- Lifts a fixture block 130 mm off a machine table; the block's base is 200 x 210 mm.
- An M24 x 300 screw comes down through the block and this piece into a T-nut. Its head bears 250 mm above the table.
- The table has 28 mm T-slots, 180 mm apart, which take M24.
- Seven of them together carry up to 35 t of work, about 49 kN each.
- One of the seven stands at the table's end, with its screw 50 mm from the edge.
- A cut may push one sideways with 15 kN at the block's top, 265 mm above the table. For rough cuts the user wants to add more screws in the same slot.
- Chips, coolant, and handling by crane and hammer.
- Yearly need: 84.

A solid steel block shrugs off hammer and chips, so this is C45, milled from a sawn block and drilled. At 84 a year that is simpler than a casting.

The body is 120 x 140 mm with a 26 mm hole for the screw. Under 49 kN it sees 49,000 / 16,270 mm2 = 3 N/mm2, so strength doesn't set its size. Tipping does. The side push gives 15 kN x 265 mm = 4.0 kN m. Across the slot the base is 140 mm wide, so against tipping the middle screw must hold 4.0 / 0.07 = 57 kN. Sliding asks more: at a friction of 0.15 it takes 15 / 0.15 = 100 kN. An M24 of class 8.8 gives about 160 kN at three quarters of its proof load, so it holds both, provided it is tightened to at least 100 kN.

Along the slot a foot, 30 mm high, lengthens the base to 230 mm. An open slot of 26 mm at each end takes an extra M24 in the same T-slot. The riser at the table's end hangs 115 - 50 = 65 mm over the edge, so only its inner slot can take one. Pushed outward it tips about that edge, and its middle screw must hold 4.0 / 0.05 = 80 kN, still less than sliding asks. Radii of 11 mm join foot and body, and the slots stop 4 mm short of them.

The part in FreeCAD (millimetres):

```python
"""Riser."""

import math
import FreeCAD as App
import Part
from FreeCAD import Vector

SIDES = (-1, 1)
CLEARANCE = {24: 26}
RISER_H = 130

# Centre (u, v) of the radius between foot and body, and how far the arc's middle lies from it along y and z
radius = 11
u, v = 60 + radius, 30 + radius
bend = radius * math.sqrt(0.5)

profile = Part.Wire([
    Part.makeLine(Vector(-70, -115, 0), Vector(-70, 115, 0)),
    Part.makeLine(Vector(-70, 115, 0), Vector(-70, 115, 30)),
    Part.makeLine(Vector(-70, 115, 30), Vector(-70, u, 30)),
    Part.Arc(Vector(-70, u, 30), Vector(-70, u - bend, v - bend), Vector(-70, 60, v)).toShape(),
    Part.makeLine(Vector(-70, 60, v), Vector(-70, 60, RISER_H)),
    Part.makeLine(Vector(-70, 60, RISER_H), Vector(-70, -60, RISER_H)),
    Part.makeLine(Vector(-70, -60, RISER_H), Vector(-70, -60, v)),
    Part.Arc(Vector(-70, -60, v), Vector(-70, -u + bend, v - bend), Vector(-70, -u, 30)).toShape(),
    Part.makeLine(Vector(-70, -u, 30), Vector(-70, -115, 30)),
    Part.makeLine(Vector(-70, -115, 30), Vector(-70, -115, 0)),
])
riser = Part.Face(profile).extrude(Vector(140, 0, 0))

for side in SIDES:
    low, high = side * 105 - 30, side * 105 + 30
    slot = Part.Wire([
        Part.Arc(Vector(-13, low + 13, 0), Vector(0, low, 0), Vector(13, low + 13, 0)).toShape(),
        Part.makeLine(Vector(13, low + 13, 0), Vector(13, high - 13, 0)),
        Part.Arc(Vector(13, high - 13, 0), Vector(0, high, 0), Vector(-13, high - 13, 0)).toShape(),
        Part.makeLine(Vector(-13, high - 13, 0), Vector(-13, low + 13, 0)),
    ])
    riser = riser.cut(Part.Face(slot).extrude(Vector(0, 0, 30)))

riser = riser.cut(Part.makeCylinder(CLEARANCE[24] / 2, 250))

result = riser.removeSplitter()
Part.show(result)
```
